- Closes a water-fed motor at the rear and guides the sliding piston of its face seal.
- Datum: rear face z = 0.
- Behind: a manifold with a 20 mm bore, O-ring at z = −3.5.
- Ahead: the motor housing, 68 mm across, face at z = 37, bore 36 mm.
- Eight M5 screws pass through at radius 29.5 mm, from 22.5° in 45° steps. Two M5 × 40 at radius 23.5 mm, at 90° and 270°, hold only this joint; their heads may not stand out of the rear face.
- 4 × 12 dowels, 6 mm proud: rear at (29.5, 0), front at (−29.5, 0), piston at (12.5, 0).
- Piston: stem 12.95 mm from z = 27, 32 mm head from z = 55, needing 2 mm of rearward travel. Its spring is 17 mm across and 12 mm long when fitted.
- 138 bar, gritty water; 40 a year.

One piece has to line up three others, so it is turned from 316 bar with its diameters concentric. A 19.97 mm spigot, 7 mm long, enters the manifold and carries the O-ring's sealing face. At the front a 35.92 mm register enters the motor's bore by 16 mm.

The register ends at z = 53. The piston's head starts at z = 55, so the register's end is also the stop that allows 2 mm of travel. A pocket of 18 mm, 10 mm deep, takes the spring and gives it the fitted length of 12 mm.

The piston's bore is 13 mm, only 0.05 mm over the stem, so the O-ring on the stem has little gap to squeeze into at 138 bar. The two M5 × 40 screws sit in counterbores 5.5 mm deep, below the rear face, and keep the seal together when the manifold is off. Dowel holes are 3.98 mm for a press fit. The rim also has two shallow turned grooves.

The model, in FreeCAD:

```python
"""Seal housing."""

import math
import FreeCAD as App
import Part
from FreeCAD import Vector

LEAD, RING_EDGE = 0.5, 0.3  # chamfers: the lead-in of bores and shaft ends, and the edges of rings
CLEAR = {5: 5.5, 6: 6.6, 8: 8.5}
MOTOR_D = 68
SEAL_HOUSING_X = 353
HOUSING_X = 390
SEAM_X = (358, 383)
SEAM_W = 2
SEAM_DEPTH = 0.8
TIE_R = 29.5
TIE_ANGLES = [45 * (k + 0.5) for k in range(8)]
SHUT_R = 23.5
SHUT_ANGLES = (90, 270)
SHUT_SINK_D = 9.5
SHUT_SINK = 5.5
DOWEL_PRESS = 3.98
DOWEL_HOLE = 7.5
GLAND_D = 19.97
SPIGOT_L = 7
REGISTER_D = 35.92
REGISTER_L = 16
PISTON_BORE = 13
PISTON_HEAD_X = 408
PISTON_PIN_R = 12.5
SPRING_FITTED = 12
SPRING_POCKET_D = 18
ORIGIN, AXIS_X, AXIS_Z = Vector(0, 0, 0), Vector(1, 0, 0), Vector(0, 0, 1)


def polar(r, angle):
    return r * math.cos(math.radians(angle)), r * math.sin(math.radians(angle))


def turned(points):
    """The solid revolved from the face of (radius, z) points."""
    corners = [Vector(r, 0, z) for r, z in points]
    return Part.Face(Part.makePolygon(corners + corners[:1])).revolve(ORIGIN, AXIS_Z, 360)


def drilled(d, depth, tip=140):
    """A blind hole down from z = 0; tip: the angle of the drill's point."""
    return turned([(0, 0), (d / 2, 0), (d / 2, -depth), (0, -depth - d / 2 * math.tan(math.radians(90 - tip / 2)))])


def ring_groove(land_d, floor_d, z, width):
    """A groove at z, in a bore or on a stem."""
    return turned([(d / 2, z + side * width / 2) for d, side in ((land_d, -1), (floor_d, -1), (floor_d, 1), (land_d, 1))])


TIE_HOLES = [polar(TIE_R, a) for a in TIE_ANGLES]
SHUT_HOLES = [polar(SHUT_R, a) for a in SHUT_ANGLES]
REAR_DOWEL, FRONT_DOWEL, PISTON_PIN = (TIE_R, 0), (-TIE_R, 0), (PISTON_PIN_R, 0)
SEAL_HOUSING_L = HOUSING_X - SEAL_HOUSING_X
REGISTER_END, SPRING_X = SEAL_HOUSING_L + REGISTER_L, PISTON_HEAD_X - SPRING_FITTED
SEAL_HOUSING_REAR = [(GLAND_D / 2 - 1, -SPIGOT_L), (GLAND_D / 2, 1.5 - SPIGOT_L), (GLAND_D / 2, 0), (MOTOR_D / 2 - LEAD, 0), (MOTOR_D / 2, LEAD)]
SEAL_HOUSING_FRONT = [(MOTOR_D / 2, SEAL_HOUSING_L - LEAD), (MOTOR_D / 2 - LEAD, SEAL_HOUSING_L), (REGISTER_D / 2, SEAL_HOUSING_L), (REGISTER_D / 2, REGISTER_END - LEAD),
                      (REGISTER_D / 2 - LEAD, REGISTER_END)]
SPRING_POCKET = [(SPRING_POCKET_D / 2 + RING_EDGE, REGISTER_END), (SPRING_POCKET_D / 2, REGISTER_END - RING_EDGE), (SPRING_POCKET_D / 2, SPRING_X - SEAL_HOUSING_X),
                 (PISTON_BORE / 2 + LEAD, SPRING_X - SEAL_HOUSING_X), (PISTON_BORE / 2, SPRING_X - SEAL_HOUSING_X - 2 * LEAD)]


def seam(z):
    """A groove in the motor's rim."""
    return ring_groove(MOTOR_D, MOTOR_D - 2 * SEAM_DEPTH, z, SEAM_W)


housing = turned([(PISTON_BORE / 2, -SPIGOT_L), *SEAL_HOUSING_REAR, *SEAL_HOUSING_FRONT, *SPRING_POCKET])
for x in SEAM_X:
    housing = housing.cut(seam(x - SEAL_HOUSING_X))
for x, y in TIE_HOLES + SHUT_HOLES:
    housing = housing.cut(Part.makeCylinder(CLEAR[5] / 2, SEAL_HOUSING_L + 2, Vector(x, y, -1)))
for x, y in SHUT_HOLES:
    housing = housing.cut(Part.makeCylinder(SHUT_SINK_D / 2, SHUT_SINK, Vector(x, y, 0)))

dowel = drilled(DOWEL_PRESS, DOWEL_HOLE)
housing = housing.cut(dowel.rotated(ORIGIN, AXIS_X, 180).translated(Vector(*REAR_DOWEL, 0)))
housing = housing.cut(dowel.translated(Vector(*FRONT_DOWEL, SEAL_HOUSING_L)))
housing = housing.cut(dowel.translated(Vector(*PISTON_PIN, REGISTER_END)))

result = housing
Part.show(result)
```
